Two weights bring a dummy sensor head up to mass, one on each side; six a year cover our needs. Each should weigh 250 to 300 g.

Use the side face of the head's keel as the datum for width, and the underside of its flange for height. The block hangs under the flange and lies against the keel, which goes down 20.5 mm. A trim plate, 4 mm thick, covers the block from below and must end flush with the keel. M4 screws pass up through trim plate and block into the flange. They stand 10 mm from the keel, 70 mm apart along it, the front one 25 mm from the keel's front end.

The flange ends 36 mm from the keel, and moving struts begin at 42 mm. The keel is 146 mm long; the block may stand out past its ends by up to 30 mm. It is used on the bench, in any attitude.

Height comes first: 20.5 less the 4 mm trim plate leaves 16.5. I make the block 36 wide, flush with the flange and 6 mm clear of the struts.

That leaves length and metal to set the mass. In 6061, 170 mm gives 36 x 170 x 16.5 x 0.0027 = 273 g, in the middle of the range. Steel of the same section would need only about 60 mm, too short for screws 70 mm apart.

Two 4.5 mm holes pass the M4 screws. They lie 8 mm from the block's centre line toward the keel, where the flange's threads are. Each is 50 mm from its end of the block, which so stands out 25 mm past the keel's front end, within the 30 allowed, and stops 1 mm short of its back end. The block is faced all round on the mill and drilled. It needs nothing more, because the keel and the screws locate it and the load is only its own weight.

CAD program (FreeCAD, mm):

```python
"""Ballast block. Its top, against the flange, is z = 0; x = 0 is its centre line, and the keel's side face is at x = -18.
KEEL_X and BALLAST_SCREW_X are measured from the middle of the head."""

import FreeCAD as App
import Part
from FreeCAD import Vector

SIDES = (1, -1)
CLEAR = {1.6: 1.8, 2: 2.2, 2.5: 2.7, 3: 3.4, 4: 4.5}
KEEL_X = 50
BALLAST_W = 36
BALLAST_L = 170
BALLAST_H = 16.5
BALLAST_SCREW_X = 60
BALLAST_SCREW_Y = 35
BALLAST_HOLES = [(BALLAST_SCREW_X - KEEL_X - BALLAST_W / 2, end * BALLAST_SCREW_Y) for end in SIDES]


def hole(x, y, d, depth, above=0):
    """A flat-bottomed hole at x, y, open for some way above z = 0."""
    return Part.makeCylinder(d / 2, depth + above, Vector(x, y, -depth))


block = Part.makeBox(BALLAST_W, BALLAST_L, BALLAST_H, Vector(-BALLAST_W / 2, -BALLAST_L / 2, -BALLAST_H))
for x, y in BALLAST_HOLES:
    block = block.cut(hole(x, y, CLEAR[4], BALLAST_H))

result = block
Part.show(result)
```
